This bracket closes the front of a servo motor and bolts it to a machine, carrying 338 N across the shaft bearing and 3.82 N m of torque at up to 90 °C; we need 20,000 a year. Measured rearwards from the mounting face, the machine takes a 60 mm square flange, a 50 h7 pilot 3 mm high and four M5 screws on a 70 mm circle at 45°, driven from behind, while a 35 x 11 mm bearing enters from the front and floats at 0.4 to 11.4 mm inside a 35 x 1 mm O-ring, under a 46.6 mm cap seated at 0.8 mm with M2 x 5 screws at 21 mm radius, 90°, 210° and 330°. The motor's frame starts at 11.5 mm with a 54 mm bore, M3 screws arrive through it at 30.4 mm radius, 31° and every 90° on (counterclockwise, seen from behind), tips at 6 mm, and its resin, 51 mm across, starts at 12 mm.

Flange, pilot, bearing seat and spigot must share one axis, so I put them all in one piece. At 20,000 a year that is a die casting in A380, painted and then turned bright from both sides.

The flange is 6 mm thick. Behind it the corners are relieved with a 5.3 mm radius, which clears an M5 socket head. The pilot is a ring 1.5 mm wide round a 47 mm recess for the cap. The bearing seat runs right through, with a 36.6 mm groove that squeezes the 1 mm O-ring to 0.8 mm.

Pockets round the bearing hub save metal and thick sections. Their floor is only 3.2 mm behind the cap's seat, too little for 5 mm of M2 thread, so a web stands behind each cap screw. The M3 threads are 6.5 mm deep and take 5.5 mm of screw. The spigot enters the frame by 2 mm and is only 1.2 mm thick, hollow so that the resin can come forward inside it.

CAD program (FreeCAD, mm):

```python
"""Front bracket."""

import math

import FreeCAD as App
import Part
from FreeCAD import Vector

SIDE = 60
LEDGE = 19.5  # from the axis to the walls of the corner reliefs
RELIEF_R = 5.3
LEDGE_R = 2
LEAD_IN = 0.4  # chamfer of bores, spigots and seats
DRAFT = 1.5
CORE_DRAFT = 3
STOCK = 0.5  # on cast faces that are machined
FLANGE_T = 6
FLANGE_R = 3.5
FLANGE_PARTING = 3
BOLT_CIRCLE = 70
BOLT_HOLE = 5.5
PILOT_D = 50
PILOT_H = 3
RECESS_D = 47
POCKET_Z = 4  # floor of the cored pockets
LEDGE_CORE = 3.8
FRAME_Z = 11.5
FRAME_STEP_D = 54  # the frame's bore, which the spigot fits
SPIGOT_L = 2  # enters the frame with H7/js6
SPIGOT_BORE = 51.2
SCREW_R = 30.4  # circle of the M3 threads and of the ledges' plain cores
TIE_ANGLES = (31, 121, 211, 301)
COVER_ANGLES = (59, 149, 239, 329)  # plain cores, which take no screws
M3 = 3
M3_PITCH = 0.5
M2 = 2
M2_PITCH = 0.4
TIE_TAP = 6.5  # depth
FRONT_BEARING = (15, 35, 11)
HUB_WALL = 2.6
CREEP_GROOVE_D, CREEP_GROOVE_Z = 36.6, 5.2
CAP_T = 0.8
CAP_SCREW_R = 21
CAP_ANGLES = (90, 210, 330)
CAP_TAP = 5  # depth
GROOVE_W = 1.5


def polar(r, degrees, z=0):
    return Vector(r * math.cos(math.radians(degrees)), r * math.sin(math.radians(degrees)), z)


def around(r, angles, z=0):
    return [polar(r, a, z) for a in angles]


def lean(depth, degrees):
    return depth * math.tan(math.radians(degrees))


def revolved(*points):
    """The solid that a half section of (radius, z) points makes about the Z axis."""
    section = [Vector(r, 0, z) for r, z in points]
    face = Part.Face(Part.makePolygon(section + section[:1]))
    return face.revolve(Vector(0, 0, 0), Vector(0, 0, 1), 360)


def rounded_outline(z, quarter):
    """A wire with four equal quarters; quarter: (x, y, radius) of its right-angled corners."""
    corners = []
    for _ in range(4):
        corners += [(Vector(x, y, z), r) for x, y, r in quarter]
        quarter = [(-y, x, r) for x, y, r in quarter]
    arcs = []
    for k, (corner, r) in enumerate(corners):
        back = (corners[k - 1][0] - corner).normalize()
        ahead = (corners[(k + 1) % len(corners)][0] - corner).normalize()
        middle = corner + (back + ahead) * (r * (1 - math.sqrt(0.5)))
        arcs.append((corner + back * r, middle, corner + ahead * r))
    edges = []
    for k, arc in enumerate(arcs):
        edges.append(Part.LineSegment(arcs[k - 1][2], arc[0]).toShape())
        edges.append(Part.Arc(*arc).toShape())
    return Part.Wire(edges)


def flange_outline(z, inset):
    half = SIDE / 2 - inset
    return rounded_outline(z, [(half, half, FLANGE_R - inset)])


def body_outline(z, inset):
    """The square with its four corners relieved for the mounting bolts."""
    half, ledge = SIDE / 2 - inset, LEDGE - inset
    return rounded_outline(z, [(half, ledge, LEDGE_R - inset), (ledge, ledge, RELIEF_R + inset), (ledge, half, LEDGE_R - inset)])


def pocket_outline(z, inset):
    """The pocket astride the X axis, between hub and wall, with webs at 60 degrees to either side."""
    wall, hub = SPIGOT_BORE / 2 - 0.6, FRONT_BEARING[1] / 2 + HUB_WALL
    web, corner_r = 4.4 / 2, 1.6
    r = corner_r - inset
    outer_angle = 60 - math.degrees(math.asin((web + corner_r) / (wall - corner_r)))
    inner_angle = 60 - math.degrees(math.asin((web + corner_r) / (hub + corner_r)))
    outer = polar(wall - corner_r, outer_angle, z)
    inner = polar(hub + corner_r, inner_angle, z)
    upper = [
        polar(wall - inset, outer_angle, z),
        outer + polar(r, (outer_angle + 150) / 2),
        outer + polar(r, 150),
        inner + polar(r, 150),
        inner + polar(r, (inner_angle + 180 + 150) / 2),
        polar(hub + inset, inner_angle, z),
    ]
    lower = [Vector(p.x, -p.y, p.z) for p in upper]
    curves = [
        Part.Arc(lower[0], Vector(wall - inset, 0, z), upper[0]),
        Part.Arc(upper[0], upper[1], upper[2]),
        Part.LineSegment(upper[2], upper[3]),
        Part.Arc(upper[3], upper[4], upper[5]),
        Part.Arc(upper[5], Vector(hub + inset, 0, z), lower[5]),
        Part.Arc(lower[5], lower[4], lower[3]),
        Part.LineSegment(lower[3], lower[2]),
        Part.Arc(lower[2], lower[1], lower[0]),
    ]
    return Part.Wire([curve.toShape() for curve in curves])


def drafted(outline, z, height, degrees):
    """A solid that narrows from its outline at z."""
    return Part.makeLoft([outline(z, 0), outline(z + height, lean(abs(height), degrees))], True, True)


def tapped_hole(d, pitch, depth):
    """A blind thread that goes down from z = 0, with its tap drill two pitches deeper."""
    drill, bottom = d - pitch, depth + 2 * pitch
    return revolved((0, 0), (d / 2, 0), (d / 2, -depth), (drill / 2, -depth), (drill / 2, -bottom), (0, -bottom - 0.3 * drill))


def front_casting():
    """The front bracket as it leaves the die."""
    top, tip, wall = FRAME_Z + STOCK, FRAME_Z + SPIGOT_L + STOCK, SPIGOT_BORE / 2
    seat, waist = FRONT_BEARING[1] / 2 - 0.3, FRAME_Z / 2
    casting = drafted(flange_outline, FLANGE_PARTING, -FLANGE_PARTING - STOCK, DRAFT)
    casting = casting.fuse(drafted(flange_outline, FLANGE_PARTING, FLANGE_T - FLANGE_PARTING, DRAFT))
    casting = casting.fuse(drafted(body_outline, FLANGE_PARTING, top - FLANGE_PARTING, DRAFT))
    casting = casting.fuse(Part.makeCone(PILOT_D / 2 + 0.3, PILOT_D / 2 + STOCK, PILOT_H, Vector(0, 0, -PILOT_H - STOCK)))  # pilot
    casting = casting.fuse(revolved((wall - 0.2, top), (FRAME_STEP_D / 2 + STOCK, top), (FRAME_STEP_D / 2 + 0.4, tip), (wall - 0.1, tip)))  # spigot
    casting = casting.removeSplitter()
    casting = casting.cut(revolved((0, -PILOT_H - STOCK), (RECESS_D / 2 - 0.3, -PILOT_H - STOCK), (RECESS_D / 2 - STOCK, CAP_T - STOCK), (seat, CAP_T - STOCK),
                                   (seat - lean(waist + STOCK, CORE_DRAFT), waist), (seat + 0.05, top), (0, top)))  # recess and bearing seat

    # between hub and wall, with a web at each cap screw
    pocket = drafted(pocket_outline, top, POCKET_Z - top, CORE_DRAFT)
    pocket = pocket.makeFillet(0.8, [e for e in pocket.Edges if e.CenterOfMass.z < POCKET_Z + 0.01])
    for angle in CAP_ANGLES:
        casting = casting.cut(pocket.rotated(Vector(0, 0, 0), Vector(0, 0, 1), angle + 60))

    for angles, mouth, deep in ((TIE_ANGLES, M3 - M3_PITCH, TIE_TAP), (COVER_ANGLES, LEDGE_CORE, top - POCKET_Z)):  # the ledges are cored
        for p in around(SCREW_R, angles, top - deep):
            casting = casting.cut(Part.makeCone(mouth / 2 - lean(deep, 2), mouth / 2, deep, p))
    return casting


pilot, recess, seat, spigot, c, far = PILOT_D / 2, RECESS_D / 2, FRONT_BEARING[1] / 2, FRAME_STEP_D / 2, LEAD_IN, SIDE
tip = FRAME_Z + SPIGOT_L
bracket = front_casting()
bracket = bracket.cut(revolved((0, -PILOT_H - 1), (far, -PILOT_H - 1), (far, 0), (pilot, 0), (pilot, c - PILOT_H), (pilot - c, -PILOT_H), (recess, -PILOT_H), (recess, CAP_T),
                               (seat + c, CAP_T), (seat, CAP_T + c), (seat, tip), (0, tip)))  # mounting face, pilot, recess and bearing seat
bracket = bracket.cut(Part.makeCylinder(CREEP_GROOVE_D / 2, GROOVE_W, Vector(0, 0, CREEP_GROOVE_Z)))
bracket = bracket.cut(revolved((0, FRAME_Z), (SPIGOT_BORE / 2 + 0.2, FRAME_Z), (SPIGOT_BORE / 2 + 0.2, tip), (spigot - c, tip), (spigot, tip - c), (spigot, FRAME_Z),
                               (far, FRAME_Z), (far, tip + 1), (0, tip + 1)))  # joint face and spigot
for p in around(BOLT_CIRCLE / 2, (45, 135, 225, 315)):
    bracket = bracket.cut(Part.makeCylinder(BOLT_HOLE / 2, FLANGE_T, p))
for p in around(SCREW_R, TIE_ANGLES, FRAME_Z):
    bracket = bracket.cut(tapped_hole(M3, M3_PITCH, TIE_TAP).translated(p))
cap_hole = tapped_hole(M2, M2_PITCH, CAP_TAP).rotated(Vector(0, 0, 0), Vector(1, 0, 0), 180)
for p in around(CAP_SCREW_R, CAP_ANGLES, CAP_T):
    bracket = bracket.cut(cap_hole.translated(p))

result = bracket.removeSplitter()
Part.show(result)
```
